In a plunger pump this slider turns the swing of a connecting rod into a straight push. It runs in a 70 mm bore in the iron crankcase, with a 70 mm stroke at 800 rpm, oiled by splash through 24 mm windows in the bore's top and bottom at mid-stroke. Measured from the rod's pin, an oil seal is 47 mm ahead at the end of the stroke. The pin is 32 x 52 mm. The rod's end round it is 48 mm across, 30 mm wide, and swings 13.5 degrees up and down. In front, a 40 mm guide rod seats by its shoulder, with a 25 mm stub 17 mm long and a 6 mm cross pin 8.5 mm behind the shoulder. The push is 27.1 kN, with 6.5 kN sideways at mid-stroke. We need 1,200 a year.

Sliding on oil against cast iron suggests cast iron again, turned, milled and cross bored.

The body is 69.94 mm in diameter. It runs from 44 mm ahead of the pin, 3 mm short of the seal, to 30 mm behind it. Over those 74 mm, less the oil window, the side force gives about 1.4 MPa.

A pocket from behind, 32 mm wide and 58 mm high, takes the rod's end and its swing; its R7 corners suit a milling cutter. It stops 26 mm ahead of the pin and leaves an 18 mm wall, bored 25 mm for the stub. The guide rod's shoulder presses on that wall with about 41 MPa. The pin bears on 10 mm each side of the pocket, at 42 MPa.

Grooves for two circlips keep the pin in. Oil reaches it through 12 mm holes above and below.

The part in OpenSCAD (millimetres):

```openscad
// Crosshead, stood on its open end: z points ahead to the guide rod, x is up in the pump, and the rod's pin lies along y through the origin.

$fn = 96;
eps = 0.01;

SLIP = 0.06;  // running and slip fits, off the shaft
WRIST_D = 32;
WRIST_L = 52;
CIRCLIP_GROOVE = [33.7, 1.3];  // DIN 472 groove
GUIDE_D = 70;
CROSSHEAD_NOSE = 44;
CROSSHEAD_SKIRT = 30;
CROSSHEAD_POCKET = [58, 32];
POCKET_R = 7;  // the pocket's corners clear the small end as cast
POCKET_FLOOR = 26;
CROSSHEAD_OIL = 12;
ROD_STUB = [25, 17];
STUB_PIN = [6, 40];  // the stub is a close slip fit: the shoulder pushes, and this spring pin pulls
STUB_PIN_AT = 8.5;

CIRCLIP_Y = WRIST_L / 2 + 0.1;

// turned body with the stub's bore, its edges chamfered
module body(chamfer = 1, bore_chamfer = 0.6) {
    r = (GUIDE_D - SLIP) / 2;
    bore_r = ROD_STUB[0] / 2;
    rotate_extrude($fn = 192)
        polygon([
            [bore_r, -CROSSHEAD_SKIRT],
            [r - chamfer, -CROSSHEAD_SKIRT],
            [r, -CROSSHEAD_SKIRT + chamfer],
            [r, CROSSHEAD_NOSE - chamfer],
            [r - chamfer, CROSSHEAD_NOSE],
            [bore_r + bore_chamfer, CROSSHEAD_NOSE],
            [bore_r, CROSSHEAD_NOSE - bore_chamfer]
        ]);
}

module pocket() {
    translate([0, 0, -CROSSHEAD_SKIRT - eps])
        linear_extrude(CROSSHEAD_SKIRT + POCKET_FLOOR + eps)
            offset(r = POCKET_R)
                offset(delta = -POCKET_R)
                    square(CROSSHEAD_POCKET, center = true);
}

module wrist_bore() {
    rotate([90, 0, 0])
        cylinder(d = WRIST_D, h = 2 * GUIDE_D, center = true);
}

module oil_hole() {
    rotate([0, 90, 0])
        cylinder(d = CROSSHEAD_OIL, h = 2 * GUIDE_D, center = true);
}

module pin_hole() {
    translate([0, 0, CROSSHEAD_NOSE - STUB_PIN_AT])
        rotate([90, 0, 0])
            cylinder(d = STUB_PIN[0], h = 2 * GUIDE_D, center = true);
}

module groove() {
    rotate([90, 0, 0])
        cylinder(d = CIRCLIP_GROOVE[0], h = CIRCLIP_GROOVE[1], center = true);
}

module crosshead() {
    difference() {
        body();
        pocket();
        wrist_bore();
        oil_hole();
        pin_hole();
        for (s = [-1, 1])
            translate([0, s * (CIRCLIP_Y + CIRCLIP_GROOVE[1] / 2), 0])
                groove();
    }
}

crosshead();
```
